Design the upright inside each leg of a human-shaped robot. The legs don't move; two posts carry the whole upper body.

Heights are from the top of the foot flange. The hip flange's underside is at 566.1 mm. Both flanges are steel, 64 mm square, with a 27 mm bore in the middle. A bundle of leads up to 20 mm thick passes through them and must be hidden on the way. Plastic plates that hold the leg's covers are fixed to the post's front at 123.4, 197.4, 315.4 and 451.4 mm, each by one 3.5 mm tapping screw with a 6.6 mm head. The screws can only be driven from behind.

Bending is 42 N m at the foot and 38 N m at the lowest plate. The robot is wiped daily, and drinks may run down inside the covers. We build 300 posts a year.

The post has to be stiff, hollow and easy to join to steel flanges. A 31.75 mm square tube in S235 with a 1.5 mm wall does all three: it is sawn to 566.1 mm, drilled in a jig and welded between its flanges. The inside is 28.75 mm wide, so the 27 mm bores stay open for the leads, and the flat front gives the plates a seat. Paint goes on after welding, against spilt drinks.

At each plate the front wall has a 4 mm hole and the back wall an 8 mm one. The 6.6 mm head passes through the back and bears on the inside of the front wall, so a short screw is enough.

Those holes make the weakest section. At the lowest pair about 1,370 mm³ of section modulus is left, and 38 N m gives 28 N/mm², far below the steel's 235.

The model, in build123d:

```python
"""Leg post. Its z is measured from the floor; the top of the foot flange, the brief's datum, is at z = 232.56."""

from build123d import *

FRONT, BACK = -1, 1  # along y
CUT = Mode.SUBTRACT
PLATE = 6.35
POST, ARM, TUBE_WALL, TUBE_R = 31.75, 19.05, 1.5, 2.5  # square steel tubes
TAPPING_CLEAR = 4
TAPPING_ACCESS = 8
SHIN = ((220, 66, 66, 66, 2.3), (258, 68.5, 68, 68, 2.3), (310, 74, 71, 71, 2.3), (380, 77, 73, 73, 2.3), (440, 75, 72, 72, 2.3),
        (480, 71, 70, 70, 2.3), (505, 67, 67, 67, 2.3), (524, 63, 64, 64, 2.3), (548, 60, 61, 61, 2.3))
THIGH = ((508, 68, 69, 69, 2.3), (545, 70, 72, 72, 2.3), (600, 75, 78, 78, 2.3), (650, 80, 84, 84, 2.3), (705, 84, 88, 88, 2.3),
         (760, 84, 91, 91, 2.3), (820, 80, 89, 89, 2.3), (852, 77, 86, 86, 2.3))
PELVIS = ((717, 30, 50, 50, 3), (724, 42, 76, 76, 3), (745, 47, 94, 94, 3.2), (790, 55, 101, 101, 3.2), (832, 72, 102, 102, 3.2),
          (858, 104, 102, 102, 3), (872, 134, 102, 102, 2.8), (884, 147, 102, 102, 2.8), (898, 151, 102, 102, 2.8), (916, 152, 102, 102, 2.8))
TORSO = ((868, 157, 107, 107, 2.8), (930, 157, 107, 106, 2.8), (985, 158, 112, 105, 2.8), (1040, 163, 121, 106, 2.9), (1100, 173, 128, 109, 3),
         (1160, 177, 128, 110, 3.2), (1208, 177, 119, 105, 3.2), (1236, 171, 106, 96, 3), (1256, 149, 90, 84, 2.7), (1273, 110, 75, 71, 2.3), (1283, 62, 62, 62, 2))
HEAD = ((1325, 61, 61, 61, 2), (1337, 80, 78, 74, 2.6), (1352, 99, 89, 86, 3.5), (1372, 108, 94, 96, 4), (1400, 111, 96, 103, 4.2), (1440, 112, 97, 106, 4.2),
        (1480, 111, 95, 103, 4), (1508, 107, 90, 96, 3.6), (1526, 97, 80, 84, 3), (1539, 76, 62, 64, 2.6), (1547, 30, 22, 22, 2.3))
UPPER_ARM = ((900, 38, 38, 38, 2), (1010, 38, 38, 38, 2), (1120, 38, 38, 38, 2))
FOREARM = ((-36, 11, 9, 9, 2.4), (-30, 21, 20, 20, 2.6), (-17, 25, 31, 31, 2.8), (2, 25.5, 36, 36, 2.8), (30, 26, 38, 38, 2.8), (55, 33, 39, 39, 2.5),
           (88, 39, 39, 39, 2.2), (130, 38, 37, 37, 2.2), (175, 32, 32, 32, 2.1), (218, 27, 27, 27, 2))  # from the elbow; front is its top
EAR_Z = 1436
FORMERS = {"Ankle": (SHIN, 356, POST, 22), "Calf": (SHIN, 430, POST, 22), "Knee": (THIGH, 548, POST, 23), "Thigh": (THIGH, 684, POST, 21),
           "Pelvis": (PELVIS, 828, POST, 26), "Waist": (TORSO, 908, POST, 46), "Chest": (TORSO, 1140, POST, 57), "Head": (HEAD, EAR_Z, POST, 73),
           "Upper arm": (UPPER_ARM, 1012, ARM, 35), "Elbow": (FOREARM, 92, ARM, 35), "Wrist": (FOREARM, 140, ARM, 35)}
TOP_Z = 225
PAN_T = 1.21
WAIST_Z = 805
PAN_TOP = TOP_Z + PAN_T
POST_Z = (PAN_TOP + PLATE, WAIST_Z - PLATE)


def facing(at, way):
    return Plane(at, z_dir=way).location


def spun(profile):
    """The face that a round piece is revolved from, as (diameter, height) corners."""
    return Plane.XZ * Face(Wire.make_polygon([(d / 2, z) for d, z in profile]))


def tube_section(size):
    with BuildSketch() as tube:
        RectangleRounded(size, size, TUBE_R)
        RectangleRounded(size - 2 * TUBE_WALL, size - 2 * TUBE_WALL, TUBE_R - TUBE_WALL, mode=CUT)
    return tube.sketch


def bores(places, d, depth=None):
    """Through holes in a wall, or pilot holes with a drill's point, at the seats of their screws."""
    profile = [(0, 6), (d, 6), (d, -depth), (0, -depth - 0.3 * d)] if depth else [(0, 8), (d, 8), (d, -12), (0, -12)]
    return [place * Solid.revolve(spun(profile), 360, Axis.Z) for place in places]


def former_heights(*names):
    return [FORMERS[name][1] for name in names]


def wall_places(heights, side):
    return [facing((0, side * POST / 2, z), (0, side, 0)) for z in heights]


def former_holes(heights):
    return bores(wall_places(heights, FRONT), TAPPING_CLEAR) + bores(wall_places(heights, BACK), TAPPING_ACCESS)


with BuildPart() as post:
    extrude(Plane.XY.offset(POST_Z[0]) * tube_section(POST), POST_Z[1] - POST_Z[0])
    add(former_holes(former_heights("Ankle", "Calf", "Knee", "Thigh")), mode=CUT)

result = post.part
```
